A pointer tool on a robot has a sleeve at its root and a cast aluminium head at its front. Join the two in line, as lightly as you can.

All distances run from the tool face. The sleeve's mouth is at 160 mm; its bore is 54 mm in diameter and can be entered back to 110 mm. The head's rear face is at 230 mm, with a 54 mm bore 18 mm deep. Between them the part is in plain view.

The worst load is a sideways knock of 100 N on the pointer's tip, 373 mm beyond the sleeve's mouth and 174 mm off the axis. That bends the joint at the sleeve with 37 N m and twists it with 17 N m. The head must not turn or work loose. The tool is used indoors and handled often. 1,000 a year.

For bending and twist at low weight, a tube is the natural form. I turn it from 6061-T6 tube, with a 47 mm bore right through.

Each end is a spigot of 54.09 mm, pressed into its 54 mm bore. The press strains the metal by at most 0.09 / 54 = 0.17 percent, below the 0.4 percent at which 6061-T6 yields, and leaves no screws to loosen. The spigots are 30 mm long in the sleeve and 17 mm in the head, 1 mm short of the bore's floor, so the shoulders seat first.

The body between them is 57 mm across and 70 mm long. Its shoulders set the distance from sleeve to head. The wall is thinnest at the spigots, 3.5 mm, and there the knock gives 37,300 / 6,680 = 5.6 N/mm².

A groove 2 mm wide and 0.7 mm deep runs round the body near the head.

CAD program (CadQuery, mm):

```python
"""Tool neck."""

import cadquery as cq

LEAD_IN = 0.5
TURNED_PRESS = 0.09

SLEEVE_LENGTH = 160
NECK_D = 57
NECK_SEAT = 54
NECK_FROM = 130
HEAD_FROM = 230
NECK_GROOVE = (55.6, 208, 210)  # diameter, from, to

end = HEAD_FROM + 17
bore = 47 / 2
seat = (NECK_SEAT + TURNED_PRESS) / 2
collar = NECK_D / 2
broken = min(LEAD_IN, (collar - seat) / 3)

neck = (
    cq.Workplane("XZ")
    .polyline(
        [
            (seat - LEAD_IN, NECK_FROM),
            (seat, NECK_FROM + LEAD_IN),
            (seat, SLEEVE_LENGTH),
            (collar - broken, SLEEVE_LENGTH),
            (collar, SLEEVE_LENGTH + broken),
            (collar, HEAD_FROM - broken),
            (collar - broken, HEAD_FROM),
            (seat, HEAD_FROM),
            (seat, end - LEAD_IN),
            (seat - LEAD_IN, end),
            (bore + LEAD_IN, end),
            (bore, end - LEAD_IN),
            (bore, NECK_FROM + LEAD_IN),
            (bore + LEAD_IN, NECK_FROM),
        ]
    )
    .close()
    .revolve(360, (0, 0, 0), (0, 1, 0))
)

d, low, high = NECK_GROOVE
groove = (
    cq.Workplane("XY", origin=(0, 0, low))
    .circle((NECK_D + 1) / 2)
    .circle(d / 2)
    .extrude(high - low)
)

result = neck.cut(groove)
```
